Between a lamp tower and its metal head there is a 15 mm gap. We want a dark band that closes it and leaves four presence sensors a view out.

Heights are from the top of the tower's end plate, which is 258 mm in diameter; the head's flat floor is at 15 mm, with a 224 mm hole and about 270 mm across. Four brass sleeves, 8 mm in diameter and 15 mm long, stand on a 121 mm radius at 45° and every 90° on. The head is screwed down through them; they carry it and earth it, so nothing may take their clamp.

The sensors sit at 0°, 90°, 180° and 270°. Their lenses, 9 mm wide and 9 mm high from the plate, have a flat face at radius 129, from which a nose at most 7.6 mm wide slopes 30° down and out to radius 133. Their bodies, 28 mm wide and 9 mm high, lie between radius 116 and 124. Some 254 nm light grazes the band. Build rate: 150 a year.

The band carries nothing but must fit round sleeves and sensors, a shape that prints easily in PA12 at 150 a year. Dark paint shields the nylon from the grazing UV-C, which still needs an ageing test.

The outside widens from 258 mm at the plate to 270 mm under the head, so it meets both neighbours without a step. The wall is 2.3 mm thick at the plate and 2.6 mm near the top. A 2.5 mm flange runs inward at the top to the head's 224 mm hole and passes 2.8 mm above the sensor bodies.

Four 13 mm bosses surround the sleeves with 8.3 mm bores. The ring is drawn 14.3 mm high, 0.7 mm less than the sleeves, so that the head stands on brass and the ring lies captive without being squeezed. Only 0.2 mm less would be too little: printed PA12 varies by about 0.3 mm and paint on both faces adds about 0.1 mm, so a 14.8 mm ring could come out 15.2 mm high and take the sleeves' clamp. The plate and the head are painted too, but bare under the sleeves, which takes about 0.1 mm more of the gap, and a sleeve may be 0.1 mm short. So the gap may shrink to 14.8 mm and the ring grow to 14.7 mm, which leaves 0.1 mm at worst; an average ring has 0.5 mm of play.

Four notches, 10 mm wide and 9.5 mm high, open at the bottom. They leave 0.5 mm beside and above each lens, and let the ring drop over sensors that are already fitted.

The part in FreeCAD (millimetres):

```python
"""Neck ring."""

import math

import FreeCAD as App
import Part
from FreeCAD import Vector

FRONT, RIGHT, REAR, LEFT = 0, 90, 180, 270
SLEEVE_SEAT = 8.3
SLEEVE_PROUD = 0.7  # more than the print's spread, all the paint and a short sleeve take up
TOP_D = 258
NECK_H, NECK_D = 15, 270
NECK_T = 2.5
NECK_BOLT_R = 121
PIR = (28, 7, 9)
PIR_LENS = 9
BOWL_HOLE = 224


def polar(r, angle):
    return Vector(r * math.cos(math.radians(angle)), r * math.sin(math.radians(angle)), 0)


def ring(r, count, start=0):
    return [polar(r, start + 360 * k / count) for k in range(count)]


def turned(*points):
    """A solid turned about z from its half section (r, z)."""
    outline = [Vector(r, 0, z) for r, z in points]
    face = Part.Face(Part.makePolygon(outline + outline[:1]))
    return face.revolve(Vector(0, 0, 0), Vector(0, 0, 1), 360)


NECK_BOLTS = ring(NECK_BOLT_R, 4, 45)


def make_neck_ring():
    """The dark band, notched for the black lenses of the presence sensors. The head's bowl stands on the sleeves in the ring's bosses."""
    low, high, top = TOP_D / 2, NECK_D / 2, NECK_H - SLEEVE_PROUD
    under = top - NECK_T
    neck = turned((low - NECK_T, 0), (low, 0), (high, top), (BOWL_HOLE / 2, top), (BOWL_HOLE / 2, under), (high - 3 - NECK_T, under), (high - 2 - NECK_T, under - 1.5))
    bosses = [Part.makeCylinder(6.5, under, p) for p in NECK_BOLTS]
    neck = neck.multiFuse(bosses).removeSplitter()
    holes = [Part.makeCylinder(SLEEVE_SEAT / 2, NECK_H + 2, p - Vector(0, 0, 1)) for p in NECK_BOLTS]
    width = PIR_LENS + 1
    notch = Part.makeBox(NECK_H, width, PIR[2] + 0.5, Vector(low - NECK_H / 2, -width / 2, 0))
    notches = [notch.rotated(Vector(0, 0, 0), Vector(0, 0, 1), side) for side in (FRONT, RIGHT, REAR, LEFT)]
    return neck.cut(holes + notches).removeSplitter()


result = make_neck_ring()
Part.show(result)
```
